In a mining loader, one large hydraulic cylinder curls the bucket by pushing on the top of a rocker. Design the pin that joins the two. The cylinder's eye is 160 mm wide with a 160 mm bore and has its own grease supply. It sits in the middle of a fork whose two bosses are each 88 mm long, also bored 160, with outer faces 338 mm apart. A retaining flange, 25 mm thick with a hole of 150.3 mm, lies on one outer face and is to be joined to the pin. The cylinder pushes with 2.25 MN and pulls with 1.69 MN, thousands of times a week, among grit and water. Ten pins a year.

The push of 2.25 MN puts the pin in double shear and bends it between the bosses. Taking each boss's force at its middle, the moment is 1.125 MN × 85 mm = 96 kN·m. On a pin of 159.7 mm with a 70 mm bore that is about 250 MPa, which calls for 42CrMo4. The bore costs only 4% of the bending strength and takes out a fifth of the weight. No grease channels are needed, because the eye is greased from the cylinder's side.

The pin is turned, induction hardened and ground, as the eye presses on it with 88 MPa. The 0.3 mm of play comes off the pin, so the bores stay at 160. The shank is 342 mm long and ends 4 mm beyond the far boss, with a tapered tip to find its way in. The head steps down to 150 mm and stays soft for welding. It is 32 mm high, which leaves 7 mm above the flange for the fillet. Even soft, 42CrMo4 cracks beside a weld that is laid cold, so the head and the flange are preheated to about 250 °C and cool slowly under a blanket.

The model, in CadQuery:

```python
"""Rocker pin."""

import cadquery as cq

PIN_PLAY = 0.3
END_PLAY = 1
BOSS_L = 104
EYE_W = 128
PIN_HEAD, PIN_STEP, PIN_BORE = 32, 5, 70
FORK_Y = EYE_W / 2 + END_PLAY + BOSS_L  # the outer faces of a fork's bosses

d, length, ri = 160, 2 * FORK_Y + 4, PIN_BORE / 2
r, head = (d - PIN_PLAY) / 2, d / 2 - PIN_STEP

result = (
    cq.Workplane("XZ")
    .polyline([
        (ri, -length), (r - 3, -length), (r, 6 - length), (r, 0), (head, 0), (head, PIN_HEAD - 1), (head - 1, PIN_HEAD),
        (ri, PIN_HEAD)
    ])
    .close()
    .revolve(360, (0, 0, 0), (0, 1, 0))
)
```
